Please close the outer end of a track motor. The part carries the rotor's end bearing and a holding brake, and a thin round cap seals over it against hosing.

Outward distances from the motor shell's end face:
- Shell bore 103.92 mm; four M5 tie screws on radius 57.2 mm. They run outside the shell, between its fins, each with a copper sealing ring 5 × 9 × 1 mm under its head.
- Bearing 17 × 40 × 12 mm, from 0 to 12, with a 0.8 mm wave washer behind it.
- Cap: inside radius 62.9 mm at 6 mm out; its rim ends at 2.5 mm. Two radial M3 screws hold it at 11.5 mm.
- Brake, 80 mm across, on the outer face: three M4 screws on radius 29 mm, 8 N m.
- On the inner side, a sensor board with two M3 screws on radius 26 mm.
- Three 7 mm leads and one 5 mm lead pass through on radius 46 mm.

600 a year.

Bearing seat and spigot must share one axis, so I turn the part from 6061-T6, then drill it and mill the tie screws' pockets. A casting would need the same cuts and a pattern as well.

The spigot is 103.76 mm, 0.16 mm under the shell's bore. The 40 mm seat is 12.8 mm deep from the shell's face, which leaves exactly the wave washer's 0.8 mm behind the bearing. A 15 mm thickness gives that seat a 2.2 mm lip.

Sealing decides the rim. An O-ring groove lies 4.5 to 8 mm out, with its floor at radius 61 mm. The gap to the cap is 1.9 mm, so a 2.5 mm cord is squeezed by about 23%. The tie screws' pockets start further out, at 10.5 mm, and so their mouths open into the sealed side. The screw holes in their floors lead to the open air between the fins, and the copper rings under the heads shut them. A 129 mm flange, 2 mm thick, covers the shell's end and stops 0.5 mm short of the cap.

The lead holes are 2 mm wider than their leads.

The part in CadQuery (millimetres):

```python
"""End shield. z = 0 lies on the motor shell's end face, and outward is -z; the spigot stands toward +z, into the shell."""

from math import cos, radians, sin, tan
import cadquery as cq

clearance = {3: 3.4, 4: 4.5, 5: 5.5, 6: 6.6, 8: 9, 10: 11, 12: 13, 14: 15}
coarse = {3: 0.5, 4: 0.7, 5: 0.8, 6: 1, 8: 1.25, 10: 1.5, 12: 1.75, 14: 2, 16: 2}
wave_h = 0.8
tie_r = 57.2
brake_screw_r = 29
hall_screw_r = 26
lead_r = 46
stator_d = 104
shrink_fit = 0.08
shell_bore = stator_d - shrink_fit
shield_r = 64.5
shield_t = 15
shield_spigot_h = 3
tie_seat = 10.5
spigot_play = 0.16
phase_d = 7
signal_d = 5


def polar(r, angle, x=0.0):
    return x + r * cos(radians(angle)), r * sin(radians(angle))


def rounds(d, spots, z0, z1):
    """Bosses or holes along z."""
    return cq.Workplane("XY", origin=(0, 0, z0)).pushPoints(spots).circle(d / 2).extrude(z1 - z0)


def revolved(points):
    """Revolves a half section of (radius, z) about z."""
    return cq.Workplane("XZ").polyline(points).close().revolve(360, (0, 0, 0), (0, 1, 0))


def stepped(rows, edge=0.5, bore=False):
    """The profile of rows of (diameter, from, to), with every outer corner chamfered."""
    out, points = -1 if bore else 1, []
    for k, (d, z0, z1) in enumerate(rows):
        for z, other, way in ((z0, k - 1, 1), (z1, k + 1, -1)):
            step = out * (d - rows[other][0]) / 2 if 0 <= other < len(rows) else 2 * edge
            c = edge if step > 1.5 * edge else 0
            points += [(d / 2 - out * c, z), (d / 2, z + way * c)][::way] if c else [(d / 2, z)]
    return points


def blind_thread(d, depth):
    """A tapped hole from z = 0, with the tap drill's run-out; depth has the sign of its way along z."""
    way, core = depth / abs(depth), (d - coarse[d]) / 2
    floor = depth + way * 2 * coarse[d]
    return revolved([(0, 0), (d / 2, 0), (d / 2, depth), (core, depth), (core, floor), (0, floor + way * core * tan(radians(20)))])


tie_spots = [polar(tie_r, 45 + 90 * k) for k in range(4)]
brake_spots = [polar(brake_screw_r, 60 + 120 * k) for k in range(3)]
hall_spots = [(0, s * hall_screw_r) for s in (-1, 1)]
cap_r, shield_flange_t = 62.7, 2
shield_rows = [(2 * cap_r - 0.4, -shield_t, -shield_flange_t), (2 * shield_r, -shield_flange_t, 0), (shell_bore - spigot_play, 0, shield_spigot_h)]
shield_bore_rows = [(30, -shield_t, -12 - wave_h), (40, -12 - wave_h, shield_spigot_h)]
cap_ring, ring_groove_z = (122, 2.5), (-8, -4.5)
ring_groove = [(cap_r - 0.2, ring_groove_z[0]), (cap_ring[0] / 2, ring_groove_z[0]), (cap_ring[0] / 2, ring_groove_z[1]), (cap_r - 0.2, ring_groove_z[1])]
phase_spots = [polar(lead_r, a) for a in (30, 0, -30)]
shield_leads = [(x, y, phase_d + 2) for x, y in phase_spots] + [(-lead_r, 0, signal_d + 2)]
rim_screw_z, rim_tap, rim_ways = -11.5, 7, [polar(1, a) for a in (110, 250)]  # the screws through the cap's rim
rim_planes = [cq.Plane(((cap_r - 0.2) * x, (cap_r - 0.2) * y, rim_screw_z), xDir=(0, 0, 1), normal=(x, y, 0)) for x, y in rim_ways]

p = revolved(stepped(shield_rows) + stepped(shield_bore_rows, 0.5, True)[::-1])
p = p.cut(revolved(ring_groove))
p = p.cut(rounds(clearance[5], tie_spots, -shield_t, 0))
tie_slots = (
    cq.Workplane("XY", origin=(0, 0, -tie_seat))
    .polarArray(1.15 * tie_r, 45, 360, 4)
    .slot2D(2 * 0.15 * tie_r + 9.525, 9.525)
    .extrude(-shield_t)
)
p = p.cut(tie_slots)
p = p.cut(rounds(4, brake_spots, -shield_t, shield_spigot_h))
for x, y in hall_spots:
    p = p.cut(blind_thread(3, -7).translate((x, y, shield_spigot_h)))
for plane in rim_planes:
    p = p.cut(cq.Workplane(obj=blind_thread(3, -rim_tap).val().moved(plane.location)))
for x, y, d in shield_leads:
    p = p.cut(rounds(d, [(x, y)], -shield_t, shield_spigot_h))

result = p
```
